One end of a linear robot's body needs closing, over a bearing and a screw end. Datum: the body's end face x 0, outward positive; centreline y 0; base z 0; mm.
- Body: 136 wide, side walls to z 57, with a groove 3 deep at z 13–27 in each side; M4 threads at y ±58, z 20.
- Top cover: begins at x −0.5; top at z 76 to y ±36.5, falling to 69.5 at y ±61.5.
- Two M4 screws at x −7.5, y ±24.5 hold the cover. They pass through this part on shoulders 6 in diameter and 3 long, heads 9.4 across, and must clamp metal only.
- The carriage touches its urethane stopper at x −20.5 and presses it in by up to 3 in a blow at full speed, to x −17.5; its underside is at z 78.
- Taken off for greasing. Indoors; if plastic, V-0.
- Yearly need: 1,500.

A closed shell with no real load, needed 1,500 times a year, suits injection moulding; ABS V0 meets the fire class.

The plate is 4 mm deep overall but only 2 mm thick, hollowed from behind. Solid bosses of 12.6 mm stand round the two M4 screws, whose button heads sink into 2.2 mm counterbores. Low ribs, 1.2 mm thick, stiffen the plate. The outline follows the body and its side grooves.

A tab, 67 mm wide and 3 mm thick, lies on the cover. It reaches 17 mm inward: the screw heads end at 12.2 mm, and the flat under them runs to 13 mm before the bevel begins. Where the bevel passes the height of the carriage's underside it is about 5.8 mm from the carriage at first touch of the stopper, and still about 2.8 mm with the stopper pressed in. Holes of 6.8 mm let the shoulders through, so the cover screws never clamp the plastic. The sides have 1° of draft and the tab's underside 0.5°; the tab's holes need a slide.

The part in CadQuery (millimetres):

```python
"""End cap."""

import math
import cadquery as cq


def both_sides(half):
    """A symmetric outline from its right half, listed from the bottom up."""
    return [*half, *mirrored(half)]


def mirrored(corners):
    return [(-y, z, r) for y, z, r in reversed(corners)]


SIDES = (-1, 1)
COARSE_M4 = 4.8  # lets the cap settle on the body's sawn end
WIDTH = 136
HEIGHT = 83
HALF = WIDTH / 2
CAP_T = 4
FRAME_H = 57
GROOVE_Z0, GROOVE_Z1, GROOVE_DEPTH = 13, 27, 3
SIDE_GROOVE = [(HALF, GROOVE_Z0, 1), (HALF - GROOVE_DEPTH, GROOVE_Z0 + 1, 1), (HALF - GROOVE_DEPTH, GROOVE_Z1 - 1, 1), (HALF, GROOVE_Z1, 1)]
CAP_SCREWS = [(s * 58, 20) for s in SIDES]
COVER_Z = 76
CROWN_Y = 36.5
COVER_EDGE_Y, COVER_EDGE_Z = 61.5, 69.5
COVER_SCREW_END, COVER_SCREW_Y = 7.5, 24.5
COLLAR_HOLE = 6.8
CAP_WALL, CAP_PROUD, CAP_FILLET, DRAFT = 2, 0.5, 0.6, 1
CAP_TOP_Z = COVER_Z + CAP_PROUD
CAP_OUTLINE = both_sides([
    (HALF, CAP_PROUD, 1.5), *SIDE_GROOVE, (HALF, FRAME_H + 2, 1), (HALF - 2.5, FRAME_H + 4, 2),
    (COVER_EDGE_Y + CAP_PROUD, COVER_EDGE_Z + CAP_PROUD, 1.5), (CROWN_Y, CAP_TOP_Z, 3)])
ROOM_Y, NOTCH_Z0, NOTCH_Z1 = HALF - CAP_WALL, GROOVE_Z0 - 1.5, GROOVE_Z1 + 1.5
CAP_ROOM = both_sides([
    (ROOM_Y, CAP_PROUD + CAP_WALL, 1), (ROOM_Y, NOTCH_Z0, 1), (ROOM_Y - GROOVE_DEPTH, NOTCH_Z0 + 1, 1), (ROOM_Y - GROOVE_DEPTH, NOTCH_Z1 - 1, 1),
    (ROOM_Y, NOTCH_Z1, 1), (ROOM_Y, FRAME_H - 2, 1), (ROOM_Y - 1.5, FRAME_H, 1), (COVER_EDGE_Y - 1, COVER_EDGE_Z - 1.2, 1),
    (CROWN_Y, CAP_TOP_Z - CAP_WALL, 2)])
CAP_BOSS_D, CAP_CBORE_D, CAP_CBORE_H = 12.6, 8.6, 2.2
CAP_RIB_T, CAP_RIB_H, CAP_RIB_Y = 1.2, 1.5, (-46, 46)
TAB_W, TAB_L, TAB_Z, TAB_LAND, TAB_R = 67, 17, 79, 0.7, 5
TAB_BEVEL_X, TAB_BEVEL_Y, TAB_DRAFT = 4, 3, 0.5
SEAM_W = 1
SEAM_DEPTH = 0.5


def outline(corners):
    points = [(u, v) for u, v, r in corners]
    shape = cq.Sketch().polygon([*points, points[0]])
    for u, v, r in corners:
        if r:
            corner = cq.selectors.NearestToPointSelector((u, v, 0))
            shape = shape.reset().vertices(corner).fillet(r)
    return shape.reset()


def drafted(corners, depth):
    """An outline drawn out from x = 0 with draft, and cut off square at depth."""
    return (
        cq.Workplane("YZ")
        .placeSketch(outline(corners))
        .extrude(depth + 1, taper=DRAFT)
        .intersect(cq.Workplane("XY").box(2 * depth, 2 * WIDTH, 4 * HEIGHT))
    )


def cap_room():
    """The hollow of a cap, round its screw bosses and ribs."""
    floor = CAP_T - CAP_WALL
    room = drafted(CAP_ROOM, floor).faces(">X").edges().fillet(CAP_FILLET)
    bosses = cq.Workplane("YZ").pushPoints(CAP_SCREWS).circle(CAP_BOSS_D / 2).extrude(floor)
    upright_ribs = (
        cq.Workplane("YZ", origin=(floor, 0, 0))
        .pushPoints([(y, HEIGHT / 2) for y in CAP_RIB_Y])
        .rect(CAP_RIB_T, HEIGHT)
        .extrude(-CAP_RIB_H)
    )
    level_rib = (
        cq.Workplane("YZ", origin=(floor, 0, 0))
        .center(0, CAP_SCREWS[0][1])
        .rect(WIDTH, CAP_RIB_T)
        .extrude(-CAP_RIB_H)
    )
    return room.cut(bosses).cut(upright_ribs).cut(level_rib)


def wedge(x, z, length, angle, down):
    """What lies under a face that starts at (x, z) and rises toward -x by its draft."""
    return (
        cq.Workplane("XZ")
        .polyline([(x, z), (x - length, z + length * math.tan(math.radians(angle))), (x - length, z - down), (x, z - down)])
        .close()
        .extrude(WIDTH, both=True)
    )


def cap():
    """The end plate, and the bevelled tab that lies on the cover."""
    tab_foot = [(CAP_T, TAB_W / 2, 0), (-TAB_L, TAB_W / 2, TAB_R), (-TAB_L, -TAB_W / 2, TAB_R), (CAP_T, -TAB_W / 2, 0)]
    tab_top = [(x + TAB_BEVEL_X * bool(r), y - math.copysign(TAB_BEVEL_Y, y), r / 2) for x, y, r in tab_foot]
    tab_screws = [(-COVER_SCREW_END, s * COVER_SCREW_Y) for s in SIDES]

    land = (
        cq.Workplane("XY", origin=(0, 0, COVER_Z))
        .placeSketch(outline(tab_foot))
        .extrude(TAB_LAND)
    )
    bevel = (
        cq.Workplane("XY", origin=(0, 0, COVER_Z + TAB_LAND))
        .placeSketch(
            outline(tab_foot),
            outline(tab_top).moved(cq.Location((0, 0, TAB_Z - COVER_Z - TAB_LAND))),
        )
        .loft(ruled=True)
    )
    return (
        drafted(CAP_OUTLINE, CAP_T)
        .union(land)
        .union(bevel)
        .cut(wedge(0, COVER_Z, TAB_L + 1, TAB_DRAFT, 1))
        .cut(cap_room())
        .copyWorkplane(cq.Workplane("XY", origin=(0, 0, TAB_Z)))
        .pushPoints(tab_screws)
        .hole(COLLAR_HOLE, TAB_Z - COVER_Z)
        .copyWorkplane(cq.Workplane("YZ", origin=(CAP_T, 0, 0)))
        .pushPoints(CAP_SCREWS)
        .cboreHole(COARSE_M4, CAP_CBORE_D, CAP_CBORE_H, CAP_T)
    )


seam = cq.Workplane("XY").box(SEAM_W, TAB_W, SEAM_DEPTH).translate((SEAM_W / 2, 0, TAB_Z - SEAM_DEPTH / 2))

result = cap().cut(seam)
```
